Cables and conduits run level along the upright steel plates of a welded cart frame, and need something to be tied to every half metre or so.
- The bundles are 3 to 29 mm across, and their centre line lies 70 mm off the plate.
- A standard cable tie must hold them without sliding off.
- At one place the same part anchors the M10 threaded end of a brake cable. This stands upright, 58 mm off the plate, and pulls with up to 370 N.
- The frame is painted after all welding is done.
- 25 per cart, 1,500 a year, so each should take a minute or two to make.

At 1,500 a year the cheapest bracket is one that needs no bending: a 40 mm length sawn from 80 × 40 × 6 steel angle, with one drilled hole. The short leg lies flat against the plate and is welded there. The long leg stands out under or over the cable.

The hole is 58 from the plate. A tie goes through it and round the tip at 80, and drawn tight it bears on the hole's rim at 64, so it pulls the bundle to about 72, 2 mm from where the cables run. The hole is 12 mm, which takes a wide tie and also clears the brake cable's M10 thread.

The cables lie across the sawn ends, and the ties run through the hole. A burr there would chafe through a jacket or cut the tie, so the edges of both ends and of the hole are broken by 0.5 mm before the tab is welded on. The hole gets no more than that: the brake cable's M10 nuts bear on its rim with a face about 14.6 mm across, and 0.5 mm already opens it to 13.

That cable sets the thickness. 370 N at 52 mm from the short leg gives 19 N m, and on a section of 40 × 6 that is 80 MPa, comfortable for S235. At 3 mm, with the lever then 55, it would be 340 and the tab would bend.

The part in FreeCAD (millimetres):

```python
"""Tie tab."""

import FreeCAD as App
import Part
from FreeCAD import Vector

TIE_TAB, TIE_TAB_L, TIE_HOLE, TIE_HOLE_AT = (80, 40, 6), 40, 12, 58
EDGE_BREAK = 0.5  # at the sawn ends and the hole, where cables and ties bear; more would leave the M10 nuts too little rim


def angle_section(w, h, wall, z):
    points = [(0, 0), (w, 0), (w, wall), (wall, wall), (wall, h), (0, h), (0, 0)]
    return Part.Face(Part.makePolygon([Vector(x, y, z) for x, y in points]))


tab = angle_section(*TIE_TAB, -TIE_TAB_L / 2).extrude(Vector(0, 0, TIE_TAB_L))
wall = TIE_TAB[2]
tab = tab.cut(Part.makeCylinder(TIE_HOLE / 2, wall + 2, Vector(TIE_HOLE_AT, -1, 0), Vector(0, 1, 0)))

ends = [e for e in tab.Edges if abs(abs(e.CenterOfMass.z) - TIE_TAB_L / 2) < 1e-4]
rims = [e for e in tab.Edges if isinstance(e.Curve, Part.Circle)]
tab = tab.makeChamfer(EDGE_BREAK, ends + rims)

result = tab
Part.show(result)
```
